We need the sliding fork that carries the front idler of a rubber track and pushes it forward against the track's tension.

Take the idler's axle as datum. The wheel is 250 in diameter and 82 wide, with 2 mm rounded rims, on a fixed 25 mm axle up to 109 long. Spacers and shims on the axle hold the wheel midway between the fork's legs, with 0.4 of float in all. The fork slides fore and aft between two frame plates 114 apart. Rails on the plates guide it from above and below, with faces 40.5 from the axle, reaching 12 mm in from each plate. A threaded steel sleeve, 36 in diameter with a 20 mm spigot, 13 long, pushes from behind on a line 20 above the axle. Nothing may reach more than 150 behind the axle, because of a roller.

The push is 7.4 kN, rising to 11.9 when a stone passes. Skid turns add 2.6 kN sideways. Sand and water get everywhere. 120 a year.

A U of flat bar does this in one piece: S355, 80 × 10, bent with its legs forward. The 80 mm height runs between rails 81 apart, and the 10 mm legs bear on them over their full thickness. Rolled bar of this width may be 1 mm over, which would use up all the play, so after bending any fork over 80.5 high is milled down to 80.

Outside it is 110 wide, 2 clear of each plate; inside it is 90, which leaves the wheel 4 a side. The bends have an inside radius of 20, twice the thickness. The back stands 145 behind the axle, so the rim clears it by 10 and the bends by 1.9.

With the sleeve's push spread over 36 mm, and the legs taken as hinges, the back sees 5.95 kN × 41 mm = 244 N m. On the 995 mm³ left beside the 20.3 hole that is 245 MPa, below S355's yield.

The sleeve's spigot sits in that hole and is welded. The 25 mm axle bores are reamed through both legs afterwards, so welding can't pull them out of line.

The model, in FreeCAD:

```python
"""Yoke. x points to the rear and z up; the origin is on the ground, 160 below the idler's axle and midway between the frame plates."""

import FreeCAD as App
import Part
from FreeCAD import Vector

CARCASS = 20
LUG_H = 15
TRACK_T = CARCASS + LUG_H
FRONT_R = 125
FRONT = (0, TRACK_T + FRONT_R)
AXLE_D = 25
FRAME_GAP = 114
YOKE_T, YOKE_R, YOKE_W, YOKE_Z, YOKE_FRONT, YOKE_BACK = 10, 20, FRAME_GAP - 4, (120, 200), -28, 145
TENSION_Z = 180
ROD_D = 20
X, Y = Vector(1, 0, 0), Vector(0, 1, 0)


def rounded_block(front, back, width, z, r):
    """A block with its two upright rear edges rounded."""
    block = Part.makeBox(back - front, width, z[1] - z[0], Vector(front, -width / 2, z[0]))
    middle = (z[0] + z[1]) / 2
    edges = [e for e in block.Edges
             if abs(e.CenterOfMass.x - back) < 0.001 and abs(e.CenterOfMass.z - middle) < 0.001]
    return block.makeFillet(r, edges)


def u_bar(front, back, width, z):
    """Flat bar, bent to a U that opens forward."""
    outside = rounded_block(front, back, width, z, YOKE_R + YOKE_T)
    inside = rounded_block(front, back - YOKE_T, width - 2 * YOKE_T, z, YOKE_R)
    return outside.cut(inside)


rod_hole = Part.makeCylinder((ROD_D + 0.3) / 2, YOKE_T, Vector(YOKE_BACK - YOKE_T, 0, TENSION_Z), X)
axle_hole = Part.makeCylinder(AXLE_D / 2, YOKE_W, Vector(FRONT[0], -YOKE_W / 2, FRONT[1]), Y)

result = u_bar(YOKE_FRONT, YOKE_BACK, YOKE_W, YOKE_Z).cut(rod_hole).cut(axle_hole)
Part.show(result)
```
